- Closes one end of an upright square tube, the hub of a swinging jib, and carries the stub shaft on which the jib turns.
- Tube: 140 x 140 mm outside, 8 mm wall, outer corner radius 16 mm, structural steel.
- Stub: flange 120 mm, spigot 59.96 mm in diameter and 12 mm long, six M10 screws on a 96 mm circle. All are centred on the tube's axis.
- Load: 11 kN sideways at the bearing, 113 mm beyond the plate's outer face, plus 3 kN along the axis.
- The stubs at both ends of the tube must stand in line.
- Painted, indoors. 40 a year.

Sideways load and lever give 11 x 0.113 = 1.24 kN m. At the upper end the jib also hangs from the stub, and its 3 kN, 60 mm from the flange's edge, add 0.18 kN m. Tilting about that edge, the most loaded screw pulls about 5.4 kN. The plate is 18 mm thick, which allows an M10 thread up to 1.8 diameters of length.

I cut it from 20 mm S355 plate by laser, with a 56 mm bore and no screw holes, and weld it to the tube. That leaves 2 mm to come off the outer face and off the bore all round. At 130 mm square it leaves a 5 mm ledge all round for the fillet weld, and its 11 mm corners follow the tube's 16 mm ones.

Welding pulls the plates out of true. The outer face and the 60 mm bore are therefore finished afterwards, both ends in line, and the six threads are cut then too. The spigot centres the stub in the bore, so the screws only have to clamp.

The model, in build123d:

```python
"""Mast plate, as finished on the welded tube; its outer face is at z = 18."""

import math
from build123d import *

Z = Vector(0, 0, 1)
UP = (Align.CENTER, Align.CENTER, Align.MIN)
PITCH = {3: 0.5, 4: 0.7, 5: 0.8, 6: 1, 8: 1.25, 10: 1.5, 12: 1.75, 16: 2, 20: 2.5}  # ISO 261 coarse threads
TAP_DRILL = {3: 2.5, 4: 3.3, 5: 4.2, 6: 5, 8: 6.8, 10: 8.5, 12: 10.2, 16: 14, 20: 17.5}


def drilled(at, along, d, depth, **more):
    return dict(at=tuple(at), along=tuple(along), d=d, depth=depth, **more)


def tapped_through(at, along, m, wall):
    return drilled(at, along, TAP_DRILL[m], wall + 4 * PITCH[m], tap=m, tap_depth=wall + 2 * PITCH[m])


def polar(r, angle):
    return r * math.cos(math.radians(angle)), r * math.sin(math.radians(angle))


def ring_of(pcd, count, first=0):
    return [polar(pcd / 2, first + 360 * k / count) for k in range(count)]


MAST_PLATE = 130
MAST_PLATE_T = 18
MAST_PLATE_R = 11
STUB_SPIGOT = 60
STUB_SCREWS = ring_of(96, 6)
MAST_PLATE_HOLES = [tapped_through((x, y, MAST_PLATE_T), -Z, 10, MAST_PLATE_T) for x, y in STUB_SCREWS]


def drill(holes):
    """Drills, reams, taps and countersinks the piece in hand; a hole's depth is that of its full diameter."""
    for h in holes:
        with Locations(Plane(h["at"], z_dir=h["along"])):
            Cylinder(h.get("ream", h["d"]) / 2, h["depth"], align=UP, mode=Mode.SUBTRACT)
            with Locations((0, 0, h["depth"])):
                Cone(h["d"] / 2, 0, 0.3 * h["d"], align=UP, mode=Mode.SUBTRACT)
            if "tap" in h:
                Cylinder(h["tap"] / 2, h["tap_depth"], align=UP, mode=Mode.SUBTRACT)
            if "countersink" in h:
                Cone(h["countersink"] / 2, 0, h["countersink"] / 2, align=UP, mode=Mode.SUBTRACT)


with BuildPart() as plate:
    with BuildSketch():
        RectangleRounded(MAST_PLATE, MAST_PLATE, MAST_PLATE_R)
        Circle(STUB_SPIGOT / 2, mode=Mode.SUBTRACT)
    extrude(amount=MAST_PLATE_T)
    drill(MAST_PLATE_HOLES)

result = plate.part
```
